- Fixed support for the outer end of a driven track wheel, 360 needed a year.
- Datum: the wheel's middle plane; distances run outward along the axle, mm.
- A ball bearing, 15 × 28 × 7, sits in the wheel from 14 to 21. Its inner ring is about 19 across outside and must not turn on the stub.
- The wheel's face is at 21.
- A fixed side plate, 4 thick, has its inner face at 26.5. An M8 × 16 bolt comes through it on the axle line.
- The wheel's rotating drive shaft ends at 13.5: don't touch it.
- Radial load up to 135 N, at the bearing.
- Mud and water, with occasional removal for a belt change.

The stub is a short cantilever from the side plate, and a round part with one thread and one pin. I turn it from 7075-T6 bar.

Its seat is 15.01 mm across, a light press in the bearing's inner ring, with a tapered lead of 0.5 mm. The collar is 19 mm across and 5.5 long: it stops the bearing flush with the wheel, touches only the inner ring, and sets the plate's distance.

The M8 thread runs right through, which avoids a blind hole in a stub only 12.5 mm long. The bolt enters 12 mm and ends 0.5 inside the stub, so it can't reach the turning shaft; the stub itself ends 0.5 mm short of that too.

Bending is slight: 135 N × 9 mm / 604 mm³ = 2 MPa where the collar meets the plate, with the pin's hole taken off. The harder alloy is for the thread, which is tightened again at belt changes.

A plain round stub can't be held for that. Only the clamped plate keeps it from turning; once the bolt slackens, mud or threadlocker in the thread turns stub and inner ring along with it, and the bolt won't come out. So a stainless dowel, 3 m6 × 6, is pressed 3.5 mm deep into the collar's outer face, 6.75 mm from the axis and midway between thread and rim. It stands 2.5 mm into the side plate, 1.5 mm short of the bolt's head. A stiff bolt at 10 N m loads it with 10 000 N mm / 6.75 mm = 1480 N, or 210 MPa in shear, about half its strength.

The side plate needs a 3.5 mm hole to match, and I ask its designer for it. That gives the pin the same play as the bolt has in its own hole, so the two don't bind. The stub is turned by hand to bring the pin to the hole before the plate goes on.

The model, in build123d:

```python
"""Stub."""

from build123d import *

POD_GAP = 53
WHEEL_W = 42
AXLE_D = 15
RING_PRESS = 0.01
PIN_D, PIN_DEPTH, PIN_R = 3, 3.5, 6.75  # a dowel 3 x 6 that reaches into the side plate, and keeps the stub from turning with its bolt


def outline(points, on=Plane.XY):
    """A polygon; a third number rounds that corner."""
    with BuildSketch(on) as sketch:
        with BuildLine():
            Polyline(*[p[:2] for p in points], close=True)
        make_face()
        for x, y, r in (p for p in points if len(p) > 2):
            fillet(sketch.vertices().sort_by_distance((x, y, 0))[0], r)
    return sketch.sketch


def half_section(*points):
    """Half the section of a turned piece, from (diameter, z, [corner radius])."""
    return outline([(p[0] / 2, *p[1:]) for p in points], Plane.XZ)


SEAT = WHEEL_W / 2 - 7  # from the wheel's middle to its bearing seats
AXLE_SEAT = AXLE_D + RING_PRESS

end = POD_GAP / 2
with BuildPart() as stub:
    revolve(half_section((8, SEAT), (AXLE_D - 1, SEAT), (AXLE_SEAT, SEAT + 0.5), (AXLE_SEAT, WHEEL_W / 2), (AXLE_D + 4, WHEEL_W / 2), (AXLE_D + 4, end), (8, end)), Axis.Z)
    with Locations((PIN_R, 0, end)):  # with room under the reamer
        Cylinder((PIN_D - RING_PRESS) / 2, PIN_DEPTH + 0.5, align=(Align.CENTER, Align.CENTER, Align.MAX), mode=Mode.SUBTRACT)

result = stub.part
```
